We need a flange between a glue valve and the air cylinder that works it. Origin: on the valve's axis, 38.5 mm inside the body from its end face, z away from the cylinder.

The body is 39 mm across and has four M4 threads, 13.5 mm from the axis on the x and y axes. A guide bush of 13.95 mm stands 2 mm out of its face and must be kept in. A 6 mm rod runs through it and moves 5 mm.

The cylinder is 40 mm square with a 25 mm bore. Two long M4 screws hold it, at (14, −14) and (−14, 14). They pass through loose spacers, 7 mm across and 23 mm long, and reach 7 mm beyond them. The cylinder is left loose at first, so that the rod can centre it.

At 7 bar it pushes or pulls with up to 344 N. The flange is in view and gets wiped with solvent. Make it for 300 machines a year.

The force leaves the flange at two opposite corners and enters the body through four screws, so the plate bends across those corners. I use 8.5 mm aluminium, 40 mm square like the cylinder. Each spacer carries 172 N about 10 mm outside the line between its two nearest screws. Less the screw holes, some 28 mm of width resist this, which gives about 5 MPa. The thickness comes from the thread: the long screws need their 7 mm of M4.

A 14 mm recess, 2 mm deep, fits over the bush, so it centres the flange and shuts the bush in. The rod has a 6.5 mm hole and never touches it.

The corners with spacers are rounded to 4 mm. The other two carry nothing and are cut off by 10 mm. The piece is milled from flat bar in two set-ups and anodised gold.

The model, in FreeCAD:

```python
"""Valve flange. The origin lies on the valve's axis, 38.5 mm inside the body: the body's end face is at z = -38.5."""

import FreeCAD as App
import Part
from FreeCAD import Vector

DOWN = Vector(0, 0, -1)
SIDES = (-1, 1)
CLEAR = {3: 3.4, 4: 4.5, 5: 5.5, 6: 6.6, 8: 9, 10: 11}
BODY_ZS = (-38.5, 17)
FLANGE_W = 40
FLANGE_T = 8.5
SPACER_AT = 14
PILOT_L = 2
BUSH_D = 14

FLANGE_SCREWS = [Vector(13.5 * x, 13.5 * y, BODY_ZS[0]) for x, y in ((1, 0), (0, 1), (-1, 0), (0, -1))]
SPACERS = [Vector(s * SPACER_AT, -s * SPACER_AT, BODY_ZS[0]) for s in SIDES]


def drill(places, d, depth):
    return [Part.makeCylinder(d / 2, depth, p, DOWN) for p in places]


def lead_in(place, d, size=0.5):
    """Chamfers the mouth of a bore."""
    return Part.makeCone(d / 2 + size, d / 2 - size, 2 * size, place, DOWN)


half = FLANGE_W / 2
cut_off = half - 10
outline = [
    (-half, -cut_off),
    (-cut_off, -half),
    (half, -half),
    (half, cut_off),
    (cut_off, half),
    (-half, half),
]
points = [Vector(x, y, BODY_ZS[0] - FLANGE_T) for x, y in outline]
flange = Part.Face(Part.makePolygon(points + points[:1])).extrude(Vector(0, 0, FLANGE_T))
corners = [e for e in flange.Edges if e.CenterOfMass.x * e.CenterOfMass.y < -FLANGE_W**2 / 5]
flange = flange.makeFillet(4, corners)

mouth = Vector(0, 0, BODY_ZS[0])
holes = drill([mouth], BUSH_D, PILOT_L)
holes.append(lead_in(mouth, BUSH_D))
holes += drill([mouth], 6.5, FLANGE_T)
holes += drill(FLANGE_SCREWS, CLEAR[4], FLANGE_T)
holes += drill(SPACERS, 4, FLANGE_T)
for hole in holes:
    flange = flange.cut(hole)

result = flange.removeSplitter()
Part.show(result)
```
